A soldering iron's temperature controller, 2.5 kg, hangs beside a robot's column, and this part holds it there from behind. The backs of column and case lie in one plane. Take the middle between the column's two M5 threads as datum; they are 40 mm above and below it. The case has four M5 threads at the same heights, 27.5 and 87.5 mm to the left as seen from the front. Its centre of mass is 58 mm to the left and about 68 mm ahead of the plane. Cord outlets of 16 mm diameter stand out of the case 58 mm to the left, 68 above and 82 below the datum. Allow for 50 N on the keys in front, up to 73 mm to the left. The case must also come off to stand on the bench. 300 a year.

All six threads are in one plane, so a flat plate does the job with no bend: S235, laser-cut and zinc-plated, 107.5 x 100 mm and 3 mm thick.

A push of 50 N on the outermost key bends the plate along the column's screws: 50 x 73 = 3.7 N m. Across the two holes 89 mm of width remains, which gives 27 MPa. The controller's weight, 25 N at 68 mm ahead, twists the 27.5 mm between column and case by less than 0.001 rad, so the case does not visibly droop.

The plate reaches 10 mm past the outer holes, with 4 mm corners. That leaves 10 mm to the upper cord outlet and 24 mm to the lower one. The 5.5 mm holes take up small errors between column and case. Four screws free the controller, and the plate stays on the column.

The part in FreeCAD (millimetres):

```python
"""Controller strap. Hangs the temperature controller, which can also stand on the bench, on the back of the left column.

It lies on its rear face, with y upward and x to the right as seen from the front; the origin is 3 mm behind the datum.
STRAP_X counts from the robot's middle, STRAP_Z from the bench."""

import FreeCAD as App
import Part
from FreeCAD import Vector

CLEAR = {3: 3.4, 4: 4.5, 5: 5.5, 6: 6.6}
STRAP_Z, STRAP_T, STRAP_X = (240, 320), 3, (-232.5, -260, -320)


def patch(x, y, height):
    """A plate between the given limits, with its rear face at z = 0."""
    return Part.makeBox(abs(x[1] - x[0]), abs(y[1] - y[0]), height, Vector(min(x), min(y), 0))


def span(size, middle=0):
    return middle - size / 2, middle + size / 2


def drill(shape, points, d, depth):
    """Holes upward from the given points."""
    return shape.cut([Part.makeCylinder(d / 2, depth, p) for p in points])


middle = sum(STRAP_Z) / 2
part = patch((STRAP_X[2] - STRAP_X[0] - 10, 10), span(STRAP_Z[1] - STRAP_Z[0] + 20), STRAP_T)
corners = [e for e in part.Edges if abs(e.CenterOfMass.z - STRAP_T / 2) < 1e-6]
part = part.makeFillet(4, corners)
part = drill(part, [Vector(x - STRAP_X[0], z - middle, 0) for x in STRAP_X for z in STRAP_Z], CLEAR[5], STRAP_T)

result = part
Part.show(result)
```
